Two rows of 3.5 mm balls run in the middle rail of a cabinet slide, 8.73 mm above and below mid-height and 7.5 mm from the outer face of its back, which is 1.5 mm thick. A part is needed that spaces them, travels 150 mm with them, and keeps them in the rail's raceways even when the shelf's rail, 15 mm high, is drawn out from between them. From the middle rail's front, it has the room from 15 mm to 433 mm for itself and its travel; with the shelf away it comes 6 mm farther forward, where two sprung catches, 14 mm from the front and level with the balls, must hold it. The load bears on the ends of the rows, and 20,000 are needed a year.

Only a thin wall fits between the balls' middles and the shelf's rail, so the cage is a channel of 0.4 mm galvanised strip, pierced and folded in a progressive die. It is 16.3 mm high outside and 15.5 inside, which leaves the 15 mm rail about 0.2 mm a side. Its length of 266 mm and the 150 mm of travel fit the room.

The holes measure 3.4 mm, a little under the ball. The balls bulge through but can't fall inward, while the raceway holds them from outside. When the shelf's rail leaves, they stay.

Each row has ten balls at either end, 6 mm apart, where the load bears. One more hole, 5 mm from each end, takes the catches. Having it at both ends lets the cage go in either way round. The back has six windows, 32 by 10 mm.

CAD program (CadQuery, mm):

```python
"""Cage. A centred, windowed channel that holds both inner rows of balls out in the middle rail's raceways.
x runs along the rail from the cage's middle, y is the height from mid-height, and z = 0 is the outside of the cage's back, 1.8 mm in from the outer face of the rail's back"""

from math import radians, sin
import cadquery as cq

HEAD_H = 0.9
STRIP = 1.2
MIDDLE_T, MIDDLE_R = 1.5, 1.2  # right out, the middle rail alone bears the load and a push from the side
MIDDLE_CORNER = MIDDLE_T + MIDDLE_R
RACE_R, WRAP = 1.8, 30  # a raceway holds its ball WRAP degrees to each side
MIDDLE_BACK = STRIP + HEAD_H + 0.5  # from the back of the slide's fixed rail to the middle rail's, with room for the fixed rail's screw heads between
TO_MIDDLE = MIDDLE_CORNER + RACE_R
TO_RACE = MIDDLE_T + 2 * RACE_R
SIN = sin(radians(WRAP))
OUTER_ROW_Z = MIDDLE_BACK + MIDDLE_CORNER + TO_MIDDLE * SIN
INNER_ROW_Z = OUTER_ROW_Z + TO_RACE * SIN
ROW_L, CLUSTER, BALL_PITCH = 266, 10, 6  # a cluster at each end of a row, where the overhung load bears
INNER_END = 11  # from a row's end to its first ball
INNER_POCKETS = [s * (ROW_L / 2 - INNER_END - n * BALL_PITCH) for s in (-1, 1) for n in range(CLUSTER)]
CAGE_T, CAGE_R, CAGE_H, CAGE_W = 0.4, 0.5, 16.3, 8.4
CAGE_Z = MIDDLE_BACK + MIDDLE_T + 0.3
POCKET_D = 3.4  # under the ball's size: the balls stay in when the shelf is taken out
CAGE_HOLES = INNER_POCKETS + [s * (ROW_L / 2 - INNER_END + BALL_PITCH) for s in (-1, 1)]  # the end ones take the sprung catches
WINDOW_L, WINDOW_W, WINDOW_PITCH, WINDOWS = 32, 10, 42, 6


inside = (
    cq.Workplane("XY", origin=(0, 0, CAGE_T))
    .box(ROW_L, CAGE_H - 2 * CAGE_T, CAGE_W - CAGE_T, centered=(True, True, False))
    .edges("|X and <Z")
    .fillet(CAGE_R)
)
pockets = (
    cq.Workplane("XZ")
    .pushPoints([(x, INNER_ROW_Z - CAGE_Z) for x in CAGE_HOLES])
    .circle(POCKET_D / 2)
    .extrude(CAGE_H / 2, both=True)
)
windows = (
    cq.Workplane("XY")
    .rarray(WINDOW_PITCH, 1, WINDOWS, 1)
    .slot2D(WINDOW_L, WINDOW_W)
    .extrude(CAGE_T)
)

result = (
    cq.Workplane("XY")
    .box(ROW_L, CAGE_H, CAGE_W, centered=(True, True, False))
    .edges("|X and <Z")
    .fillet(CAGE_R + CAGE_T)
    .cut(inside)
    .cut(pockets)
    .cut(windows)
)
```
